- Gear housing at the foot of a lift arm. It swings 66° about a fixed shaft while its worm climbs round a wheel keyed to that shaft.
- Datum: pivot axis and the arm's middle plane.
- Worm wheel: 46.5 across, 14 wide, hub 28 across; it must go in from the right.
- Worm: 21 across, 24 long, axis 30 above the pivot and square to it. Its two bearings, 22 x 6, lie from 15 to 21 either side of the middle. It goes in from the arm's side.
- Bush carriers: 48 mm on the right, 35 on the left, each reaching in to 12 from the middle plane.
- Arm: 40 wide, its end face 25.5 from the pivot, with four M3 threads at ±15.5, 28 and 39 up. A 22 mm O-ring seals there. Inside it a ring, 22 across, stands 2.8 out of the arm's face; it enters the worm's bore and centres the foot.
- Torque 55 N m when the crawler is picked up by the lift.
- A housing lies 30 below. Wet; 120 a year.

55 N m at the wheel's 21 mm pitch radius drives the worm endways with 2.6 kN. I keep that force inside this piece, off the four M3 screws. The worm's 22 mm bore is blind, and its floor takes thrust away from the arm on a ring of 126 mm²; even 2.6 kN would be only 21 MPa there. A groove near the mouth holds a retaining ring for thrust toward the arm. That is the way the worm pushes when the crawler is picked up: 2.6 kN on the groove's 35 mm² is 74 MPa, and 6061-T6 yields at about 275.

The block is milled from 6061 and anodised. Its lower half is round, 25.5 in radius, so it swings clear of the housing below. From the right, a 48 mm seat and a 47 mm room let the wheel pass. The left seat is only 35, which leaves more metal there. The right seat's wall goes down to 1.5 mm, the price of the slim outline.

The screws enter from the far face in 6 mm bores, 21 deep, so their length stays moderate. They are free of the worm's thrust, but not of the arm's bending. If 55 N m tips the joint about its top edge, 45.3 up, the screws' levers are 17.3 and 6.3 mm, and each lower screw is pulled with 1.4 kN. A stainless M3 of class 70 yields at 2.3 kN and holds; class 50 would not. A shallow 26 mm recess round the worm's bore takes the O-ring.

The part in FreeCAD (millimetres):

```python
"""Arm foot."""

import FreeCAD as App
import Part
from FreeCAD import Vector

CLEAR = {2: 2.4, 2.5: 2.9, 3: 3.4, 4: 4.5, 5: 5.5, 6: 6.6, 8: 9}
BEARINGS = {"MR85": (5, 6.2, 8, 2), "MR95": (5, 6.6, 9, 2.5), "688": (8, 10.6, 16, 5), "6700": (10, 11.8, 15, 3), "6800": (10, 12.9, 19, 5), "6801": (12, 14.9, 21, 5),
            "608": (8, 12.5, 22, 7), "6002": (15, 20.4, 32, 9), "6804": (20, 23.8, 32, 7), "7900": (10, 13.5, 22, 6), "RB2008": (20, 27, 36, 8)}  # bore, inner ring, outside, width
SEAT = 0.02
GASKET = 0.8
REAR_HALF = 20
REAR_Z = (6, 42)
FOOT_X = 25.5
ARM_LID_T = 2.5
FOOT_TOP = REAR_Z[1] + GASKET + ARM_LID_T
FOOT_SCREWS, CONE_SEATS, CONE_Y = [(y, z) for y in (-15.5, 15.5) for z in (28, 39)], {"left": 35, "right": 48}, 12  # the wheel goes in from the right
WORM_MODULE = 1.5
WORM_D = 18
WORM_TEETH = 28
WHEEL_HALF = 7
WORM_SHOULDER = 15
WORM_SHIM_T, WORM_CLIP_T, WORM_CLIP_GROOVE = 0.5, 1, (23, 1.1)  # ring and groove to DIN 472
WORM_CLIP_X = -WORM_SHOULDER - BEARINGS["7900"][3] - WORM_SHIM_T - WORM_CLIP_T
WORM_Z = (WORM_D + WORM_MODULE * WORM_TEETH) / 2
X, Y = Vector(1, 0, 0), Vector(0, 1, 0)


def bore(body, at, into, *steps, lead=0.0):
    """Cuts a stepped hole (d, to depth) from a point along into, its mouth chamfered by lead."""
    start = 0
    for d, end in steps:
        body = body.cut(Part.makeCylinder(d / 2, end - start, at + into * start, into))
        start = end
    if lead:
        r = steps[0][0] / 2
        body = body.cut(Part.makeCone(r + lead, r, lead, at, into))
    return body


def make_arm_foot():
    seat = FOOT_X + WORM_SHOULDER + 6

    low_left, low_right = Vector(-FOOT_X, -REAR_HALF, 0), Vector(FOOT_X, -REAR_HALF, 0)
    top_left, top_right = Vector(-FOOT_X, -REAR_HALF, FOOT_TOP), Vector(FOOT_X, -REAR_HALF, FOOT_TOP)
    profile = Part.Wire([
        Part.Arc(low_left, Vector(0, -REAR_HALF, -FOOT_X), low_right).toShape(),
        Part.LineSegment(low_right, top_right).toShape(),
        Part.LineSegment(top_right, top_left).toShape(),
        Part.LineSegment(top_left, low_left).toShape(),
    ])
    p = Part.Face(profile).extrude(Y * (2 * REAR_HALF))

    p = bore(p, Vector(0, REAR_HALF, 0), Y * -1, (CONE_SEATS["right"], REAR_HALF - CONE_Y), (47, REAR_HALF + WHEEL_HALF + 1), lead=0.5)
    p = bore(p, Vector(0, -REAR_HALF, 0), Y, (CONE_SEATS["left"], REAR_HALF), lead=0.5)
    p = bore(p, Vector(-FOOT_X, 0, WORM_Z), X, (26, 1.15), (22 - SEAT / 2, seat), (18, seat + 1))
    p = bore(p, Vector(WORM_CLIP_X, 0, WORM_Z), X, WORM_CLIP_GROOVE)
    for y, z in FOOT_SCREWS:
        p = bore(p, Vector(FOOT_X, y, z), X * -1, (6, 21), (CLEAR[3], 2 * FOOT_X))
    return p.removeSplitter()


result = make_arm_foot()
Part.show(result)
```
